To hold the tilt of a small rotary table, this bolt pulls a fixed cheek and the tilting body together, and when slack it travels along a 9 mm wide arc slot in the cheek. Under its head lie a 4 mm thick washer, a shim picked between 0.1 and 1.3 mm (usually 0.5 mm) and the 15 mm cheek, and behind them the body has an M8 thread 16 mm deep; the head also holds a hand lever, square to the bolt, by a shank 6.03 mm across and 9 mm long. It is tightened by spanner to 15 N m at every new setting, among chips and cutting oil, and 1,500 a year are made.

Tightened to 15 N m, an M8 bolt pulls 15 / (0.2 × 0.008) = 9.4 kN, or 9,400 / 36.6 mm² = 257 MPa in the thread, with twist on top and at every setting. Soft free-cutting steel would have little in reserve, so the bolt is turned from 42CrMo4 hexagon bar and nickel plated. It is 32 mm long under the head. Washer, usual shim and cheek take 19.5 mm, which leaves 12.5 mm in the body, and even with the thinnest shim the end stays 3 mm short of the thread's end. The bolt's own thread is 18 mm long and starts 5.5 mm before the body's face, so it cannot run out before the joint is tight. The head is 14 mm across flats and 11 mm high, because the 6 mm lever hole needs metal round it: 2.5 mm remains above and below. The hole is 10 mm deep, 1 mm more than the shank, so the lever can seat fully.

CAD program (OpenSCAD, mm):

```openscad
// Clamp bolt.

$fn = 96;

PITCH = 1.25;  // metric thread, M8
PEG_SHANK = 6;
PEG_IN = 9;
CLAMP_AF = 14;
CLAMP_HEAD = 11;
CLAMP_D = 8;
CLAMP_L = 32;
eps = 0.01;

// The head stands on z = 0, with flats toward y.
module hexagon_screw(af, head, d, pitch, length) {
    difference() {
        linear_extrude(head)
            circle(r = af / 2 / cos(30), $fn = 6);
        // chamfer on the corners of the head
        rotate_extrude()
            polygon([
                [af / 2 - 2 * eps, head + eps],
                [af, head + eps],
                [af, head - af / 4]
            ]);
    }
    // shank, with a chamfered end
    rotate_extrude()
        polygon([
            [0, eps],
            [d / 2, eps],
            [d / 2, pitch * 0.7 - length],
            [d / 2 - pitch * 0.7, -length],
            [0, -length]
        ]);
}

difference() {
    hexagon_screw(CLAMP_AF, CLAMP_HEAD, CLAMP_D, PITCH, CLAMP_L);
    // lever seat
    translate([0, CLAMP_AF / 2 + eps, CLAMP_HEAD / 2])
        rotate([90, 0, 0])
            cylinder(d = PEG_SHANK, h = PEG_IN + 1 + eps);
}
```
